A battery cabinet needs its front corner post on the lock side, 600 a year, standing from 28 to 1,970 mm above the floor with its outer side 337 mm from the cabinet's centre line. A side wall, outer face at 311 mm, brings 180 kg into it; it is tied to the base (up to 87 mm) and roof (from 1,924 mm), whose front flanges end 282 mm from centre, and between them the opening stays clear out to 311 mm. The ties are 5 mm rivets into 3 mm steel behind the front face: two into the base's bearer, 296 mm out at 65 mm and 325 mm out at 62 mm, and three into the roof's head plate, 296 and 325 mm out at 1,949 mm and 325 mm out at 1,889 mm. It takes three lock keepers at 371, 994 and 1,745 mm, through openings 4.6 x 40.6 mm starting 321.7 mm from centre; six M5 cover screws 321 mm out, at 174, 575, 707, 1,108, 1,461 and 1,862 mm; a cleat at 1,296 mm; an M5 earth screw; and side-panel fixings 36 mm back at 177 and 1,821 mm, with a 20 x 5 mm hook slot 30.5 mm back at 999 mm.

One section runs the whole 1,942 mm, so the post is punched flat and then roll formed from 2 mm galvanised steel. The section has a front face, a 50 mm deep side, a web back toward the opening and a 22 mm lip that lies on the wall at 311 mm for welding.

The front face is 55 mm wide at the ends, to meet the base and roof flanges, and 26 mm between them, to leave the opening clear. Its inner corners have a 20 mm radius. At both ends the web and lip are cut away for 59 mm to pass the base and the roof.

The load is light: 1.8 kN on the 175 mm² left at the lower rivet holes is about 10 MPa. Cover and earth screws go into clinched M5 nuts, since 2 mm of sheet holds only two and a half turns. The keepers get plain windows with a rivet hole above each.

CAD program (OpenSCAD, mm):

```openscad
// Latch post.

$fn = 96;

HEIGHT = 1970;
UNDERSIDE = 28;
SILL = 87;
HEAD = 1924;
FRAME_T = 2;
THIN_T = 1;
BAY = 290;
CENTRE_POST = 38;
POST_X = 337;
RAIL_END = 282;
WINDOW_R = 20;
COLUMN = CENTRE_POST / 2 + THIN_T + BAY / 2;
EDGE = COLUMN + BAY / 2 + THIN_T;
POST_WEB = 50;
POST_LIP = 72;
NUT_SEAT = 6.4;  // M5
RIVET = 5;
SMALL_RIVET = 4;
RIVET_PLAY = 0.2;
POST_SILL_RIVETS = [[296, 65], [325, 62]];
POST_HEAD_RIVETS = [[296, 1949], [325, 1949], [325, 1889]];
EARTH_SCREW = [325, 131];
POST_HOLE = 6.2;
POST_HOLES = [for (i = [0:5]) [325.5, 281 + 270 * i]];
SEAM = (UNDERSIDE + HEIGHT) / 2;
SPACER = [12, 7];
PANEL_SCREW = [36, 822];  // from the front or back, and from the seam
HOOK_Y = 26;
HOOK_NECK = 8;
HOOK_BARB = 5;
HOOK_SLIDE = 4.5;
TIERS = [113, 646.4, 1400];
COVER_Z = 61;
COVER_SPAN = 401;
EAR_X = 156;
TAB_RIVET = 12.5;
CLEAT_RIVETS = 48;
COVER_ROWS = [for (z = TIERS, dz = [0, COVER_SPAN]) z + COVER_Z + dz];
RECESS_Z = 1296;
KEEPERS = [371, 994, 1745];
KEEPER_X = 322;
KEEPER_H = 36;
KEEPER_RIVET = [326.5, 29];
TOE = 4;
PLAY = 0.3;
SIDES = [-1, 1];
EPS = 0.01;

function arc(centre, r, start, end, steps = 24) = [
    for (i = [0:steps])
        let (a = start + (end - start) * i / steps)
            centre + r * [cos(a), sin(a)]
];

// Cuts an XZ outline through the front flange.
module front_cut() {
    rotate([90, 0, 0])
        linear_extrude(2 * (FRAME_T + EPS), center = true)
            children();
}

// Cuts a YZ outline inwards from the outer side of the post.
module side_cut(depth = FRAME_T) {
    translate([POST_X, 0, 0])
        rotate([90, 0, 90])
            linear_extrude(2 * (depth + EPS), center = true)
                children();
}

module holes(points, d) {
    for (p = points)
        translate(p)
            circle(d = d);
}

// The section of the corner posts, as it stands at the front right.
module corner_section(flange) {
    t = FRAME_T;
    lip = EDGE + t;
    front_bend = [POST_X - 2 * t, 2 * t];
    web_bend = [POST_X - 2 * t, POST_WEB - 2 * t];
    lip_bend = [lip + t, POST_WEB + t];
    polygon(concat(
        [[flange, 0]],
        arc(front_bend, 2 * t, -90, 0),
        arc(web_bend, 2 * t, 0, 90),
        arc(lip_bend, t, 270, 180),
        [[lip, POST_LIP], [EDGE, POST_LIP]],
        arc(lip_bend, 2 * t, 180, 270),
        arc(web_bend, t, 90, 0),
        arc(front_bend, t, 0, -90),
        [[flange, t]]
    ));
}

module corner_post(flange, hook_y) {
    end_h = SILL - UNDERSIDE;
    difference() {
        translate([0, 0, UNDERSIDE])
            linear_extrude(HEIGHT - UNDERSIDE)
                corner_section(flange);
        side_cut(POST_X - RAIL_END)
            for (z = [UNDERSIDE - EPS, HEIGHT - end_h])
                translate([POST_WEB - 5, z])
                    square([POST_LIP - POST_WEB + 5 + EPS, end_h + EPS]);
        side_cut() {
            holes([for (s = SIDES) [PANEL_SCREW[0], SEAM + s * PANEL_SCREW[1]]], SPACER[1] + 0.1);
            translate([hook_y, SEAM])
                square([HOOK_NECK + 2 * HOOK_BARB + 2, 5], center = true);
        }
    }
}

module window() {
    offset(r = WINDOW_R)
        offset(delta = -WINDOW_R)
            translate([0, SILL])
                square([EDGE, HEAD - SILL]);
}

module front_post() {
    difference() {
        corner_post(RAIL_END, HOOK_Y + HOOK_SLIDE);
        front_cut() {
            window();
            holes(concat(POST_SILL_RIVETS, POST_HEAD_RIVETS), RIVET + RIVET_PLAY);
            holes(POST_HOLES, POST_HOLE);
            holes([EARTH_SCREW], NUT_SEAT);
        }
    }
}

difference() {
    front_post();
    front_cut() {
        holes([for (z = COVER_ROWS) [COLUMN + EAR_X, z]], NUT_SEAT);
        holes(
            concat(
                [for (s = SIDES) [EDGE + TAB_RIVET, RECESS_Z + s * CLEAT_RIVETS]],
                [for (z = KEEPERS) [KEEPER_RIVET[0], z + KEEPER_RIVET[1]]]
            ),
            SMALL_RIVET + RIVET_PLAY
        );
        for (z = KEEPERS)
            translate([KEEPER_X + FRAME_T, z + TOE / 2])
                square([2 * (FRAME_T + PLAY), KEEPER_H + TOE + 2 * PLAY], center = true);
    }
}
```
